- Purpose: links a sliding block, which carries one end of a centring bar, to the lower run of a toothed belt below the deck's edge.
- Datum: top of the deck rail, and the block's inner face. That face is 130 mm long and spans 13 to 58 mm above the rail.
- Belt: 15 mm wide, centred 27.5 mm inward of the face, its smooth back facing down 91 mm below the rail's top.
- Belt clamp plate: lies on the toothed side, 76 × 32 mm, four M4 clearance holes at 56 × 22 mm.
- Passage: a long slot 10 mm wide, from 2.5 mm behind the face to 7.5 mm in front.
- Pull: up to 200 N along the belt, either way.
- Wet, outdoors. 20 a year.

Only flat metal fits the 10 mm slot. A 5 mm strap on the block's face leaves 2.5 mm on each side. It rubs past rain and grit, so I use stainless 304, laser cut, folded once and tumbled, with no coating to wear off.

The strap is 36 mm wide at the top and widens to 76 mm, the clamp's length. The foot reaches 48 mm inward. With a 6 mm inside radius its flat begins 11 mm from the face, just short of the clamp's edge at 11.5 mm. The belt's back lies on the foot, and four M4 threads take the clamp. Two of them come within 4 mm of the bend, where folding would pull a hole oval, so all four are drilled and tapped after folding.

Two M5 threads, 22 mm apart and 28 mm above the rail, take screws through the block. The pull acts 119 mm below them: 200 × 119 = 24 N m in the plane of the strap. Across the two holes that is about 32 MPa.

The model, in FreeCAD:

```python
"""Lower end strap.

The origin is on the block's face, midway between the two M5 holes and 28 above the deck rail's top; y points up, z inward.
"""

import math
import FreeCAD as App
import Part
from FreeCAD import Vector

DECK, DECK_Z, SHEET_T = 1660, 950, 3
PROFILE = 30
POST_L = 160
EDGE = (DECK - PROFILE) / 2
TIER_TOP = DECK_Z - SHEET_T
DECK_LOW = TIER_TOP - 2 * PROFILE - POST_L
DECK_MID = (TIER_TOP + DECK_LOW) / 2
BLOCK_W = 35
STRAP_W, STRAP_T, STRAP_FOOT, STRAP_SCREW_Z = 36, 5, 48, 28
BELT_AT = 770
BELT_Z = {"end": DECK_MID + 36, "side": DECK_MID - 36}
PULLEY_OD = 30.7
BELT_T = 1.7
CLAMP = (76, 32, 8)
CLAMP_GRID = (28, 11)
BOTH = (-1, 1)

STRAP_SCREWS_X = [s * 11 for s in BOTH]
STRAP_FACE = EDGE - BLOCK_W / 2  # where a strap meets its block
CLAMP_SCREWS = [(i * CLAMP_GRID[0], k * CLAMP_GRID[1]) for i in BOTH for k in BOTH]


def strap_drop(pair, run):
    """From a strap's screws down to the top of its foot, which lies on the back of the belt's upper (1) or lower (-1) run."""
    return TIER_TOP + STRAP_SCREW_Z - BELT_Z[pair] - run * (PULLEY_OD / 2 + BELT_T) - STRAP_T * (run > 0)


def strap_sheet(pair, run):  # hangs from a block and widens to the length of the belt clamp
    low, wide, narrow = -strap_drop(pair, run) - STRAP_T, CLAMP[0] / 2, STRAP_W / 2
    knee = low + 20
    radius = 6
    outer = radius + STRAP_T
    bend_y = low + outer

    def point(y, z):
        return Vector(-wide, y, z)

    def bend(r):
        """Quarter circle about the bend's axis, from the upright plate to the foot."""
        mid = r * math.sqrt(0.5)
        return Part.Arc(point(bend_y, outer - r), point(bend_y - mid, outer - mid), point(bend_y - r, outer)).toShape()

    # The bent foot, seen from the side
    profile = Part.Wire([
        Part.LineSegment(point(knee, 0), point(bend_y, 0)).toShape(),
        bend(outer),
        Part.LineSegment(point(low, outer), point(low, STRAP_FOOT)).toShape(),
        Part.LineSegment(point(low, STRAP_FOOT), point(low + STRAP_T, STRAP_FOOT)).toShape(),
        Part.LineSegment(point(low + STRAP_T, STRAP_FOOT), point(low + STRAP_T, outer)).toShape(),
        bend(radius),
        Part.LineSegment(point(bend_y, STRAP_T), point(knee, STRAP_T)).toShape(),
        Part.LineSegment(point(knee, STRAP_T), point(knee, 0)).toShape(),
    ])
    foot = Part.Face(profile).extrude(Vector(2 * wide, 0, 0))

    # The flat plate above it
    corners = [(-wide, knee), (wide, knee), (narrow, knee + wide - narrow), (narrow, 10), (-narrow, 10), (-narrow, knee + wide - narrow)]
    outline = Part.makePolygon([Vector(x, y, 0) for x, y in corners + corners[:1]])
    plate = Part.Face(outline).extrude(Vector(0, 0, STRAP_T))
    return plate.fuse(foot).removeSplitter()


def strap_holes(pair, run):
    top = -strap_drop(pair, run)
    holes = [Part.makeCylinder(5 / 2, STRAP_T + 2, Vector(x, 0, -1)) for x in STRAP_SCREWS_X]
    for x, z in CLAMP_SCREWS:
        at = Vector(x, top + 1, STRAP_FACE - BELT_AT + z)
        holes.append(Part.makeCylinder(4 / 2, STRAP_T + 2, at, Vector(0, -1, 0)))
    return holes


sheet = strap_sheet("end", -1)
holes = strap_holes("end", -1)

result = sheet.cut(holes)
Part.show(result)
```
